Design the floor of a benchtop centrifuge, which carries the whole 120 kg machine and joins its upright walls. From the rotor's axis (x right, y rear, in mm), the walls' outer faces stand at y = −282 and 288 and the side covers at x = −277 and 456; feet sit at x = −240, 254 and 426 in rows at y = −252 and 255, the motor's M6 mounts at (±57, ±57), the compressor's M6 screws at (372 ± 55, −130 ± 100), a resistor's M4 screws at (400, 0) and (400, 190), and M4 earth screws at (238, 175), (288, −235), (0, 160), (−213, 238) and (−250, −200). Motor and loaded rotor press down with 300 N, the motor draws air from below, water drips near (315, 76) and (372, −76), and 3,000 are needed a year.

A flat plate does all of this, and mild steel S235 lets the walls be welded straight onto it. It is laser cut to 733 × 570 mm, tapped, and powder coated after welding. For coating, the threads are plugged and a 12 mm circle on top round each earth screw is masked, because powder would clog the threads and insulate the earth wires from the plate.

The thickness is 6 mm, so an M6 thread gets six full turns without nuts underneath. Strength is no problem. With 300 N midway between foot rows 507 mm apart, the moment is 300 × 507 / 4 = 38,000 N·mm. Across the 494 mm between the feet, less 120 mm of slots, the section modulus is 374 × 6² / 6 = 2,244 mm³, which gives 17 MPa.

Twelve radial slots, 60 × 7 mm, let air up to the motor and water out. They run from 25 to 85 mm radius and pass between the motor's mounts. Two 8 mm holes, at (330, 76) and (372, −76), drain the cooling side.

The model, in build123d:

```python
"""Base."""

from math import radians, tan
from build123d import *

Y = Vector(0, 1, 0)
Z = Vector(0, 0, 1)
ADD = Mode.ADD
CUT = Mode.SUBTRACT
SIDES = (-1, 1)
LEFT, RIGHT, FRONT, REAR = -277, 456, -282, 288
FOOT_H = 15
FEET = [(x, y) for y in (-252, 255) for x in (-240, 254, 426)]
BASE_T = 6
FLOOR = FOOT_H + BASE_T
MOUNTS = [(a * 57, b * 57) for a in SIDES for b in SIDES]
TAIL_Y = 76
COMPRESSOR_AT, COMPRESSOR_FEET = Vector(372, -130, FLOOR), [(a * 55, b * 100) for a in SIDES for b in SIDES]
SUCTION = Vector(372, -TAIL_Y, 225)
DRIER_AT, VALVE_AT, COIL_IN = (Vector(315, TAIL_Y, z) for z in (95, 185, 225))
RESISTOR_AT = Vector(400, 95, FLOOR)
RESISTOR_SPAN = 190
EARTHS = [Vector(*p, FLOOR) for p in ((238, 175), (288, -235), (0, 160), (-213, 238), (-250, -200))]  # inlet, compressor, motor, deck, left cover


def outline(points):
    """A face through corners (x, y) or (x, y, radius)."""
    face = Face(Wire.make_polygon([p[:2] for p in points]))
    face = face if face.normal_at().Z > 0 else Face(Wire.make_polygon([p[:2] for p in points[::-1]]))
    for x, y, radius in (p for p in points if len(p) > 2):
        face = face.fillet_2d(radius, [face.vertices().sort_by_distance((x, y, 0))[0]])
    return face


def oblong(x0, y0, x1, y1, *radius):
    return outline([(x, y, *radius) for x, y in ((x0, y0), (x1, y0), (x1, y1), (x0, y1))])


def pad(face, plane, start, end, mode=ADD, taper=0):
    """Extrudes a face of the plane from start to end along its normal."""
    face = plane.offset(start) * face
    return extrude(face if end > start else -face, abs(end - start), taper=taper, mode=mode)


def rods(d, places, along, length, mode=ADD, taper=0):
    """Round posts from the places; a taper narrows them."""
    planes, end = [Plane(Vector(p), z_dir=along) for p in places], d / 2 - length * tan(radians(taper))
    add([Solid.make_cone(d / 2, end, length, p) if taper else Solid.make_cylinder(d / 2, length, p) for p in planes], mode=mode)


def holes(d, places, along, depth, taper=0):
    rods(d, places, along, depth, CUT, taper)


BASE_TAPS = [(x, y, FLOOR) for x, y in FEET + MOUNTS] + [tuple(COMPRESSOR_AT + p) for p in COMPRESSOR_FEET]
RESISTOR_TAPS = [RESISTOR_AT + Y * s * RESISTOR_SPAN / 2 for s in SIDES]

with BuildPart() as base:
    pad(oblong(LEFT, FRONT, RIGHT, REAR, 6), Plane.XY, FOOT_H, FLOOR)
    holes(6, BASE_TAPS, -Z, BASE_T)
    holes(4, RESISTOR_TAPS + EARTHS, -Z, BASE_T)
    holes(8, [(x, y, FLOOR) for x, y in ((DRIER_AT.X + 15, TAIL_Y), (SUCTION.X, -TAIL_Y))], -Z, BASE_T)  # the bay's drains
    with BuildSketch(Plane.XY.offset(FOOT_H)):  # motor air and drain
        with PolarLocations(55, 12):
            SlotOverall(60, 7)
    extrude(amount=BASE_T, mode=CUT)

result = base.part
```
